- The job: pin one strut's rod end to the top of a wing rib, exactly opposite another clevis below the rib.
- Four are needed a year.
- The ball's centre is 14 mm above the rib; take the point under it as datum, with x along the pin. The ball is 12.95 mm wide, its eye 16 mm across, its pin 4.97 mm in diameter.
- The lower clevis has two M3 threads, at (2.45, -2.35) and (-2.45, 2.35), reachable only from above through the 3 mm rib. Its base is 4.5 mm thick.
- A 2 mm dowel stands up from the rib at (-4, -4).
- The strut pushes with up to 308 N and pulls with up to 269 N, leaning as much as 23° across the pin.

The screws have to enter from above, between the lugs and under the rod end, so their heads must be sunk into the base. Two M3 countersinks are 6.72 mm across and the given threads are 6.79 mm apart on the diagonal. They just clear each other, and both fit a base 12 mm wide.

I make the base 4.5 mm thick. A 12 mm screw then passes base and rib and fills the lower clevis's 4.5 mm of thread exactly. The base's top is 9.5 mm below the ball, clear of the eye.

A leaning strut pushes sideways with 308 × sin 23° = 120 N. If one lug took all of it, 9.5 mm above its root, a 2.5 mm thickness would see 120 × 9.5 / 12.5 = 91 MPa. 6061-T6 bears that three times over. The part is milled from a block, with a 13 mm gap and both lugs reamed together.

The model, in CadQuery:

```python
"""Single through clevis."""

import cadquery as cq

CLEAR = {2: 2.2, 2.5: 2.7, 3: 3.4, 4: 4.5, 5: 5.5, 6: 6.6}
SINK = 2.24  # head of an ISO 10642 screw, in diameters
BALL_H = 14
GAP, LUG_T, LUG_W, CLEVIS_BASE, FORK_LEAD = 13, 2.5, 12, 4.5, 0.8
CLEVIS_HALF = GAP / 2 + LUG_T
CLEVIS_HOLE = (2.45, 2.35)  # two M3 screws on a diagonal
DOWEL_D = 2
DOWEL_FIT = 0.02
DOWEL_AT = 4
PIN_D = 5


def fork(below, floor):
    """Two round-topped lugs about the bolt's axis x; the ball is at the origin."""
    right, top = GAP / 2, LUG_W / 2
    slot = (
        cq.Workplane("XZ")
        .polyline([
            (-right, -floor), (right, -floor), (right, top - FORK_LEAD), (right + 2 * FORK_LEAD, top + FORK_LEAD),
            (-right - 2 * FORK_LEAD, top + FORK_LEAD), (-right, top - FORK_LEAD),
        ])
        .close()
        .extrude(LUG_W, both=True)
    )
    return (
        cq.Workplane("YZ")
        .moveTo(-LUG_W / 2, -below)
        .lineTo(LUG_W / 2, -below)
        .lineTo(LUG_W / 2, 0)
        .threePointArc((0, top), (-LUG_W / 2, 0))
        .close()
        .extrude(CLEVIS_HALF, both=True)
        .cut(slot)
        .copyWorkplane(cq.Workplane("YZ", origin=(CLEVIS_HALF, 0, 0)))
        .pushPoints([(0, 0)])
        .cskHole(PIN_D, PIN_D + 0.6, 90)  # reamed through both lugs
    )


block = (
    fork(BALL_H, BALL_H - CLEVIS_BASE)
    .copyWorkplane(cq.Workplane("XY", origin=(0, 0, CLEVIS_BASE - BALL_H)))
    .pushPoints([(side * CLEVIS_HOLE[0], -side * CLEVIS_HOLE[1]) for side in (-1, 1)])
    .cskHole(CLEAR[3], 3 * SINK, 90)
    .copyWorkplane(cq.Workplane("XY", origin=(0, 0, CLEVIS_BASE - BALL_H)))
    .pushPoints([(-DOWEL_AT, -DOWEL_AT)])
    .hole(DOWEL_D + DOWEL_FIT)
)

result = block
```
